The drone's electronics sit under an octagonal top plate, a 302 mm square whose corners are cut off 41 mm along each side, with a 160 mm opening in the middle. Design the cover that keeps sun, rain and spray out. Take the plate's centre and upper face as datum, x right and y forward.

- Four M3 button screws at x ±70, y ±146 hold it down. A 3 mm foam strip along the edge is squeezed to 2 mm by spacers at the screws.
- Leads rise up to 12 mm above the plate near the opening.
- Two upright 8 mm masts pass through at x ±89, y 105, in grommets for a 12 mm hole.
- A lead passes behind each mast at y 82, in a grommet for a 6 mm hole.
- All four grommets fit a 1.5 mm panel.
- The masts' receivers begin 55 mm above the plate.

It comes off for service. 200 a year.

A thin shell with a flat rim does this. At 200 a year I vacuum form it over a single form and rout the edge and holes. ASA keeps its colour and toughness in sun. The skin is 1.5 mm to suit the grommets. Forming thins the sheet, so the skin must be measured at those holes.

The rim follows the plate, 302 mm across and about 3 mm inside its cut corners, and presses on the foam. The dome rises 39.5 mm above the rim's underside. That clears the leads and, with the 2 mm foam gap, ends 13.5 mm below the receivers. All sides lean inward so that the shell leaves the form. The front stays high past the masts, and the rear falls away on both sides of a ridge.

The screw heads would end only about 1 mm from the foot of the dome, where a formed corner is rounded. A conical dimple of 8 mm radius, leaning 12 degrees, gives each one room for its head and a key. The grommet holes are cut square to the sloping skin, so that the lips lie flat.

CAD program (FreeCAD, mm):

```python
"""Canopy. z = 0 is the underside of its rim, 2 mm above the plate's upper face."""

import math
import FreeCAD as App
import Part
from FreeCAD import Vector


def sin(degrees):
    return math.sin(math.radians(degrees))


def cos(degrees):
    return math.cos(math.radians(degrees))


def tan(degrees):
    return math.tan(math.radians(degrees))


CLEAR = {3: 3.4, 4: 4.5, 5: 5.5}
BODY_HALF = 151
GROMMET_HOLE = 12
CANOPY_SCREWS = [(sx * 70, sy * 146) for sx in (1, -1) for sy in (1, -1)]
MASTS = [(sx * 89, 105) for sx in (1, -1)]
MAST_CABLES = [(x, 82) for x, _ in MASTS]
MAST_CABLE_HOLE = 6
CANOPY_T, CANOPY_CORNER, CANOPY_R = 1.5, 106, 12
NOTCH_AT, NOTCH_R = BODY_HALF + 4, 7
DIMPLE_R, DIMPLE_LEAN = 8, 12
CANOPY_ROWS = [(0, 145, 142, 142, 176, 176, 44, 0), (6, 142, 140, 140, 172, 172, 32, 0), (11, 136, 138, 138, 163, 164, 20, 2), (16, 125, 136, 135, 153, 152, 14, 7),
               (21, 110, 134, 126, 145, 134, 12, 13), (26, 93, 132, 104, 139, 109, 11, 17), (30, 78, 130, 81, 134, 83, 10, 19), (33, 70, 128, 65, 130, 68, 10, 21),
               (36, 65, 125, 56, 125, 60, 10, 22), (38, 60, 121, 50, 120, 54, 10, 22)]


def octagon(half, corner, radius, thickness):
    corners = [(half, -corner), (half, corner), (corner, half), (-corner, half), (-half, corner), (-half, -corner), (-corner, -half), (corner, -half)]
    points = [Vector(x, y, 0) for x, y in corners]
    blank = Part.Face(Part.makePolygon(points + points[:1])).extrude(Vector(0, 0, thickness))
    upright = [e for e in blank.Edges if e.BoundBox.ZLength > thickness / 2]
    return blank.makeFillet(radius, upright)


def dome_radius(row, angle):
    """A level line of the canopy is an octagon whose corners melt as the dome rises, and whose rear comes to a point."""
    _, side, front, rear, front_corner, rear_corner, crisp, swept = row
    flanks = [(0, side), (45, front_corner), (90, front), (135, front_corner), (180, side), (225, rear_corner), (315, rear_corner), (270 + math.copysign(swept, cos(angle)), rear * cos(swept))]
    return sum((max(cos(angle - normal), 0) / reach) ** crisp for normal, reach in flanks) ** (-1 / crisp)


def dome_line(k, inset):
    below, row, above = CANOPY_ROWS[max(k - 1, 0)], CANOPY_ROWS[k], CANOPY_ROWS[min(k + 1, len(CANOPY_ROWS) - 1)]
    points = []
    for angle in range(-90, 270, 4):
        slope = math.atan2(above[0] - below[0], dome_radius(below, angle) - dome_radius(above, angle))
        radius = dome_radius(row, angle) - inset * math.tan(slope / 2)
        points.append(Vector(radius * cos(angle), radius * sin(angle), row[0] + CANOPY_T - inset))
    curve = Part.BSplineCurve()
    curve.interpolate(Points=points, PeriodicFlag=True, Parameters=[float(i) for i in range(len(points) + 1)])
    return Part.Wire([curve.toShape()])


def dome(inset):
    return Part.makeLoft([dome_line(k, inset) for k in range(len(CANOPY_ROWS))], True, False, False, 8)


def dimpled_dome(inset):
    """The dome with a dimple behind each screw of the rim."""
    high = CANOPY_ROWS[-1][0]
    form = dome(inset)
    for x, y in CANOPY_SCREWS:
        form = form.cut(Part.makeCone(DIMPLE_R + inset, DIMPLE_R + inset + high * tan(DIMPLE_LEAN), high, Vector(x, y, -1)))
    return form


def on_dome(form, x, y):
    """A place on the canopy, and the direction out of it."""
    upright = Part.makeLine(Vector(x, y, 0), Vector(x, y, 100))
    at = max((v.Point for v in upright.common(form).Vertexes), key=lambda p: p.z)
    skin = [f for f in form.Faces if isinstance(f.Surface, Part.BSplineSurface)][0]
    return at, skin.normalAt(*skin.Surface.parameter(at))


CANOPY_HOLES = [*[(at, GROMMET_HOLE) for at in MASTS], *[(at, MAST_CABLE_HOLE) for at in MAST_CABLES]]


def canopy_rim(hole):
    rim = octagon(BODY_HALF, CANOPY_CORNER, CANOPY_R, CANOPY_T)
    notch = Part.makeCylinder(NOTCH_R, CANOPY_T + 2, Vector(NOTCH_AT, 0, -1))
    rim = rim.cut(notch).cut(notch.mirror(Vector(0, 0, 0), Vector(1, 0, 0)))
    for x, y in CANOPY_SCREWS:
        rim = rim.cut(Part.makeCylinder(hole / 2, CANOPY_T + 2, Vector(x, y, -1)))
    return rim


outside, room = dimpled_dome(0), dimpled_dome(CANOPY_T)
canopy = canopy_rim(CLEAR[3]).fuse(outside).removeSplitter()
canopy = canopy.cut(room)
smooth = dome(0)
for (x, y), d in CANOPY_HOLES:
    at, normal = on_dome(smooth, x, y)
    canopy = canopy.cut(Part.makeCylinder(d / 2, 6 * CANOPY_T, at - normal * (3 * CANOPY_T), normal))

result = canopy.removeSplitter()
Part.show(result)
```
